This plate carries a mains choke on a circuit board, keeps its four leads on the board's pattern and insulates the windings from the board. Measured from the middle of its top face, the leads are 2.1 mm wires at x = ±9 and y = ±7 mm, and they must enter 2.4 mm board holes as 2.0 mm pins. A core stands on the centre on a flat 9.5 mm in y by 4.5 mm in x. A divider's foot, 3.0 mm in x by 2.4 mm in y and centred at x = 5.45 mm, reaches 1 mm below the top face and must be kept from sliding or leaning, with 0.3 mm of play all round. The coils overhead reach y = ±16 mm. Four beads of epoxy, one round each lead, bond the choke to the top face and reach x = ±10.8 mm there. Shock puts 5.9 N sideways on the choke, 20 mm up. Expect soldering heat at the pins and 125 °C in service. The board allows 25 x 37 mm, and 200,000 are needed a year.

The plate has to insulate, stay stiff and stand soldering heat at the pins. Glass-epoxy laminate does all three, and a flat shape can be drilled and routed from 1.6 mm panels without a moulding tool.

The holes are 2.3 mm. A 2.1 mm wire can then sit only 0.1 mm off centre, inside the 0.2 mm that a 2.0 mm pin has in the board's hole.

The foot gets a slot of 3.6 x 3.0 mm, which gives the 0.3 mm of play all round. It goes right through, so the router needs no depth control, and its 0.5 mm corners suit a small cutter.

A length of 33 mm covers the coils' 32 mm. The width of 22 mm covers the epoxy beads' 21.6 mm and leaves a web of 11 - 9 - 1.15 = 0.85 mm outside each hole. That is thin, and I accept it to keep the footprint small. The outer corners are rounded to 2 mm.

CAD program (FreeCAD, mm):

```python
"""Base. The origin is the middle of the underside, so the brief's datum, the middle of the top face, is at z = BASE_T."""

import FreeCAD as App
import Part
from FreeCAD import Vector

WIRE = 2.1
PIN_X = 9
PIN_Y = 7
BASE_X, BASE_Y, BASE_T, BASE_R = 22, 33, 1.6, 2
BASE_HOLE = WIRE + 0.2
CORE_D = 7.5
COAT = 0.2
CORE_FACE = CORE_D / 2 + COAT
DIVIDER_T = 2.4
DIVIDER_PROUD = 3
HEAD_X = CORE_FACE + DIVIDER_PROUD / 2
SLOT_PLAY = 0.6
SLOT_R = 0.5


def rounded_plate(x, y, radius, centre_x=0):
    """A plate of the base's thickness with rounded upright edges."""
    plate = Part.makeBox(x, y, BASE_T, Vector(centre_x - x / 2, -y / 2, 0))
    upright = [e for e in plate.Edges if e.BoundBox.ZLength > BASE_T / 2]
    return plate.makeFillet(radius, upright)


base = rounded_plate(BASE_X, BASE_Y, BASE_R)
slot = rounded_plate(DIVIDER_PROUD + SLOT_PLAY, DIVIDER_T + SLOT_PLAY, SLOT_R, HEAD_X)
holes = [
    Part.makeCylinder(BASE_HOLE / 2, BASE_T, Vector(x, y, 0))
    for x in (-PIN_X, PIN_X)
    for y in (-PIN_Y, PIN_Y)
]

result = base.cut([slot] + holes)
Part.show(result)
```
